Needed: a movable shelf for a tall storage cabinet, three to a cabinet, 90,000 a year. The owner lifts it out and sets it at another level.

Depths count from the front edge of the cabinet's sides.
- The sides are 536 mm apart.
- At each level, four round pins, 8 mm in diameter, project 8 mm from the sides at depths 97 and 289.
- Door hinges reach back to depth 58. A strip on the cabinet's back begins at depth 318.5.
- Load: 5 kg, evenly spread, often for years. Sag should stay within 3 mm.
- It takes a basket 220 mm deep.
- It must not slide off its pins when goods are pulled out, and it should fit whichever long edge faces the front.
- Its faces must wipe clean.

A length of 535 mm gives 1 mm of play, enough to lift the shelf out. Pushed against one side, it still has 7 mm of pin under the other end. At 250 mm deep it lies between depths 68 and 318, clear of the hinges and 0.5 mm off the strip.

That position puts both pin rows 29 mm from a long edge, so the shelf fits either way round. Each pin gets a routed seat in the underside, 8 mm wide and 2 mm deep, running 12 mm in from the end. Its walls stop the shelf sliding forwards.

The board is 16 mm melamine-faced MDF, sawn 0.5 mm short for a front band, also 16 mm wide. With its own weight it carries 65 N over 528 mm and sags 0.5 mm when new. Creep may triple that to about 1.5 mm, well within the limit. A 12 mm board would sag 1.1 mm when new and about 3.2 mm after creep, and so miss by about 0.2 mm. The thicker board comes at the cost of a heavier shelf to lift: 1.6 kg instead of 1.2 kg.

The model, in FreeCAD:

```python
"""Loose shelf.

y counts from the shelf's own front edge, band included, which lies at depth 68 in the cabinet.
"""

import FreeCAD as App
import Part
from FreeCAD import Vector

BOARD = 16  # 12 mm would sag past 3 mm after creep
BAND = 0.5  # edge band, on the front edge; SHELF_DEPTH includes it
INNER_W = 536
SHELF_DEPTH, SHELF_PLAY = 250, 1
PIN_HEAD_D = 8
PIN_HEAD_L = 8
PIN_INSET = 29
SEAT_DEPTH = 2  # seats under a loose shelf keep it from sliding off its pins
LOOSE_L = INNER_W - SHELF_PLAY
SEAT_ROWS = (PIN_INSET, SHELF_DEPTH - PIN_INSET)


def make_seat(x, y):
    r = PIN_HEAD_D / 2
    x0, x1 = x - PIN_HEAD_L, x + PIN_HEAD_L
    a = Vector(x0, y - r, -BOARD)
    b = Vector(x1, y - r, -BOARD)
    c = Vector(x1, y + r, -BOARD)
    d = Vector(x0, y + r, -BOARD)
    outline = Part.Wire([
        Part.LineSegment(a, b).toShape(),
        Part.Arc(b, Vector(x1 + r, y, -BOARD), c).toShape(),
        Part.LineSegment(c, d).toShape(),
        Part.Arc(d, Vector(x0 - r, y, -BOARD), a).toShape(),
    ])
    return Part.Face(outline).extrude(Vector(0, 0, SEAT_DEPTH))


seats = [make_seat(x, y) for x in (0, LOOSE_L) for y in SEAT_ROWS]

# a board lies flat, its upper face at z = 0
shelf = Part.makeBox(LOOSE_L, SHELF_DEPTH - BAND, BOARD, Vector(0, BAND, -BOARD))
for seat in seats:
    shelf = shelf.cut(seat)

result = shelf
Part.show(result)
```
